A ball bearing in a motor's front casting has to be kept from moving rearward. Design the part that keeps it there. Zero is the bearing's rear face, and sizes are in mm.

The bearing is 35 outside, and its outer ring measures 28.6 inside. It stands 0.25 proud of the casting round it. The casting gives a round recess of 50.6, with a notch 5.2 wide at 45° that reaches radius 26.3. Three M3 x 16 screws come through it from the front, on a 40.8 circle at 45°, 165° and 285°; their tips reach 3.0 behind zero.

The shaft's 19.5 collar turns in the middle. Live windings begin 5.1 behind zero, and need 2 of clear air to any earthed metal.

The bearing pushes back with 68 N, more under shocks. Dry, warm surroundings. 5,000 a year.

The screws arrive from the front. M3 nuts behind would take 2.4 of the 3.1 mm that the windings allow and leave 0.7 mm for a plate, so the plate carries the threads itself. That calls for steel: I blank it from 3 mm S355, tap it and zinc-plate it. Aluminium threads this short would be the weak link.

The windings allow 5.1 - 2 = 3.1 mm, so 3 mm is as thick as the plate can be. The screws end flush with its rear.

The bore is 30.6 mm. The plate therefore presses only on the bearing's outer ring, over a band about 2 mm wide, and clears the inner ring and the collar. Because the bearing stands proud, the screws clamp it before the plate can touch the casting.

The outside is 50.4 mm, an easy fit in the recess. An ear 5 mm wide reaches 26.2 mm from the axis into the notch, so the three threads line up with screws the assembler can't see. A countersink on the front of each thread leads them in.

The part in CadQuery (millimetres):

```python
"""Holding plate."""

from math import cos, radians, sin
import cadquery as cq

PLATE_D, PLATE_BORE, PLATE_T, PLATE_PCD = 50.4, 30.6, 3, 40.8
PLATE_ANGLES, PLATE_SINK = (45, 165, 285), 3.6
EAR_W = 5
EAR_TO = 26.2
EAR_R = 0.6


def polar(r, angle):
    return r * cos(radians(angle)), r * sin(radians(angle))


PLATE_SCREWS = [polar(PLATE_PCD / 2, a) for a in PLATE_ANGLES]
FLIP = cq.Plane(origin=(0, 0, 0), xDir=(1, 0, 0), normal=(0, 0, -1))

ear = (
    cq.Workplane("XY")
    .box(EAR_TO, EAR_W, PLATE_T, centered=(False, True, False))
    .edges("|Z")
    .fillet(EAR_R)
    .rotate((0, 0, 0), (0, 0, 1), PLATE_ANGLES[0])
)
bore = cq.Workplane("XY").circle(PLATE_BORE / 2).extrude(PLATE_T)

result = (
    cq.Workplane("XY")
    .circle(PLATE_D / 2)
    .extrude(PLATE_T)
    .union(ear)
    .cut(bore)
    # tapped M3, with a lead-in toward the screws
    .copyWorkplane(cq.Workplane(FLIP))
    .pushPoints([(x, -y) for x, y in PLATE_SCREWS])
    .cskHole(3, PLATE_SINK, 90)
)
```
